A hubless wheel runs on small gears inside a toothed ring. The ring is open on one side, and this part closes it, so that the gears hold the wheel sideways. All sizes are from the wheel's axis and mid-plane.

- Toothed ring, glass-filled nylon: end face at 3.2 mm, tooth tips at 98.15 mm radius, smooth back at 101.4 mm.
- Gears: 6 mm wide about the mid-plane, reaching out to 100 mm radius.
- A fixed plate: face at 5 mm, reaching out to 97.5 mm radius. It must not be touched.
- Hollow rubber tyre: its side wall, from 4.9 to 6 mm, stands at 104 mm radius and needs holding from inside.

A knock across the tyre can press 55 N sideways. The wheel works on damp grass. Joining is permanent, and nothing may get into the teeth. Plan for 1,200 a year.

The flange is moulded in the same glass-filled nylon as the ring, so that both swell alike on damp grass, and it is glued on.

Its inner part is 1 mm thick, from 3.2 to 4.2 mm off the mid-plane. That leaves the gears 0.2 mm of side play and the fixed plate 0.8 mm. It reaches in to 96.5 mm radius, so the gears overlap it by 3.5 mm and can take the 55 N.

A butt joint on the ring's narrow end face would be weak and would squeeze glue into the teeth. Instead a skirt 2 mm long and 1.1 mm thick laps the ring's back, with a 0.2 mm gap for glue and a bevelled mouth. The glue stays outside the teeth, and the tyre covers the joint.

Further out, the section steps to 5.7 mm to make the tyre's shoulder at 104 mm, and a lip to 105 mm backs the side wall from inside. No step undercuts another along the axis, so a plain two-part mould will do.

The model, in CadQuery:

```python
"""Ring flange. Its skirt laps the toothed ring's back, where the glue stays clear of the teeth and the tyre hides the joint.
The wheel's axis is Z and its mid-plane z = 0; the flange lies below it, at negative z."""

import cadquery as cq

TYRE_W = 12
TYRE_SEAT_R = 104
TYRE_WALL = 1.1
RING_WEB_R = 101.4
FLANGE_R = 96.5
BEAD_R = 102.5
LIP_R = 105
GROOVE_HALF = 3.2
FLANGE_HALF = 4.2
BEAD_HALF = 5.7
LAP_W, LAP_T, LAP_GAP = 2, 1.1, 0.2  # the glued skirt: its length, its thickness and the gap for glue
LIP_Z = TYRE_W / 2 - TYRE_WALL
BEAD_TOP_R = BEAD_R + 0.4
EDGE_BREAK = 0.3


def flange_section(way):
    """From the lip inside the tyre, over the bead, down to the flange's inner edge."""
    return [(r, way * z) for r, z in [(LIP_R, LIP_Z), (TYRE_SEAT_R, LIP_Z), (TYRE_SEAT_R, BEAD_HALF), (BEAD_TOP_R, BEAD_HALF),
                                      (BEAD_R, FLANGE_HALF), (FLANGE_R, FLANGE_HALF), (FLANGE_R, GROOVE_HALF)]]


inside, end = RING_WEB_R + LAP_GAP, LAP_W - GROOVE_HALF
flange = (
    cq.Workplane("XZ")
    .polyline([*flange_section(-1), (inside, -GROOVE_HALF), (inside, end - EDGE_BREAK), (inside + EDGE_BREAK, end),
               (inside + LAP_T, end), (inside + LAP_T, -GROOVE_HALF), (LIP_R, -GROOVE_HALF)])
    .close()
    .revolve(360, (0, 0, 0), (0, 1, 0))
)

result = flange
```
